The electronics of a robotic mower sit in a plastic tub with a screwed lid. This part keeps water out of the joint between them.
- The tub's rim is flat and 4 mm wide. Its centre line has corners at (x, y, radius) (-395, 100, 30), (-335, 165, 40), (60, 165, 14) and (76, 147, 14), mirrored about y = 0.
- The lid has a groove on the same line, 6.4 mm wide at its floor and 8 mm deep.
- With the lid screwed down, the groove's floor stands 3.2 mm above the rim.
- Both neighbours are mouldings and not perfectly flat.
- IP66, outdoors for years; dealers open the lid and close it again on the same part.
- 60,000 a year.

The joint is 1.5 m long and both sides are plastic, so the seal has to follow uneven faces without bending the lid between its screws. Solid rubber would push too hard at the squeeze that this takes. I use closed-cell EPDM foam, moulded as an endless ring, so there is no splice to leak.

It is 4.8 mm high when free. The 3.2 mm gap squeezes it by 1.6 mm, a third of its height. It is 5.6 mm wide at the groove's floor, which leaves 0.4 mm to each wall of the groove for the foam to spread. The sides lean in by 2° toward the rim, so the ring leaves its mould easily. It enters the groove with its wide side first, for which the 0.4 mm on each side is enough; only the pips described below have to be pressed in. At the rim it is still about 5.3 mm wide, and covers the 4 mm with 0.6 mm to spare on each side. Its corners follow the rim's line, so it lies in the groove without being stretched.

The groove opens downward and is 0.8 mm wider than the ring's plain section, which alone could drop out as the lid is lowered, and be pinched on the rim. So the ring has 29 pairs of pips on its sides, less than 60 mm apart and all on the straights, each 1 mm proud, 4 mm long and 2 mm high from the side at the groove's floor. It is 7.6 mm wide across the pips, and they grip the 6.4 mm groove with 0.6 mm of squeeze on each side. If the foam kept half of that as set, 0.3 mm would still grip when a dealer lifts the lid. The pips lean in by 2° as the sides do, and leave the mould the same way.

The part in FreeCAD (millimetres):

```python
"""Main seal."""

import math
import FreeCAD as App
import Part
from FreeCAD import Vector

RIM_Z = 190
TUB_Y = 165
TUB_HALF = [(-395, 100, 30), (-335, TUB_Y, 40), (60, TUB_Y, 14), (76, 147, 14)]  # the middle of the rim
SEAL_W = 5.6
SEAL_H = 4.8
SEAL_SQUEEZE = 1.6
PIP_OUT, PIP_L, PIP_H = 1, 4, 2  # they grip the lid's groove, which is 6.4 wide
PIP_PITCH = 60  # at most
LID_Z = RIM_Z + SEAL_H - SEAL_SQUEEZE


def tan(angle):
    return math.tan(math.radians(angle))


def across(half):
    """A polygon (x, y, radius) from its half at +y."""
    return [(x, -y, r) for x, y, r in half] + half[::-1]


def outline(corners, inset=0, z=0):
    """A convex counterclockwise polygon (x, y, radius) with round corners, moved inward by inset."""
    points = [Vector(x, y, z) for x, y, _ in corners]
    ends = []
    for k, (point, (*_, r)) in enumerate(zip(points, corners)):
        come = (point - points[k - 1]).normalize()
        go = (points[(k + 1) % len(points)] - point).normalize()
        normals = [Vector(-way.y, way.x, 0) for way in (come, go)]
        point = point + (normals[0] + normals[1]) * (inset / (1 + normals[0].dot(normals[1])))
        r = r and r - inset
        half = math.acos(come.dot(go)) / 2
        reach = r * math.tan(half)
        middle = point + (go - come).normalize() * (r * (1 / math.cos(half) - 1))
        ends.append((point - come * reach, middle, point + go * reach, r))
    edges = []
    for (a, middle, b, r), (following, *_) in zip(ends, ends[1:] + ends[:1]):
        if r:
            edges.append(Part.Arc(a, middle, b).toShape())
        edges.append(Part.LineSegment(b, following).toShape())
    return Part.Wire(edges)


def prism(shape, z0, z1, inset=0, draft=1):
    """The outline at z0, drawn to z1 and narrowing on its way by the draft."""
    start = outline(shape, inset, z0)
    end = outline(shape, inset + abs(z1 - z0) * tan(draft), z1)
    return Part.makeLoft([start, end], True, True)


def fence(shape, inset, wall, z0, z1, draft=0.5):
    """A wall along an outline that thins from z0 toward z1."""
    return prism(shape, z0, z1, inset, draft).cut(prism(shape, z0, z1, inset + wall, -draft))


def pips():
    """Pairs of pips on the seal's sides, spread along each straight of the rim's line."""
    l, w = PIP_L / 2, SEAL_W / 2 + PIP_OUT
    pair = prism([(-l, -w, 0), (l, -w, 0), (l, w, 0), (-l, w, 0)], LID_Z, LID_Z - PIP_H, 0, 2)  # one block across the seal
    places = []
    for (xa, ya, _), (xb, yb, _) in zip(TUB, TUB[1:] + TUB[:1]):
        count = math.ceil(math.hypot(xb - xa, yb - ya) / PIP_PITCH)
        turn = App.Rotation(Vector(0, 0, 1), math.degrees(math.atan2(yb - ya, xb - xa)))
        for k in range(count):
            f = (k + 0.5) / count
            places.append(App.Placement(Vector(xa + (xb - xa) * f, ya + (yb - ya) * f, 0), turn))
    return [pair.transformed(place.toMatrix()) for place in places]


TUB = across(TUB_HALF)

seal = fence(TUB, -SEAL_W / 2, SEAL_W, LID_Z, LID_Z - SEAL_H, 2)
seal = seal.multiFuse(pips()).removeSplitter()

result = seal
Part.show(result)
```
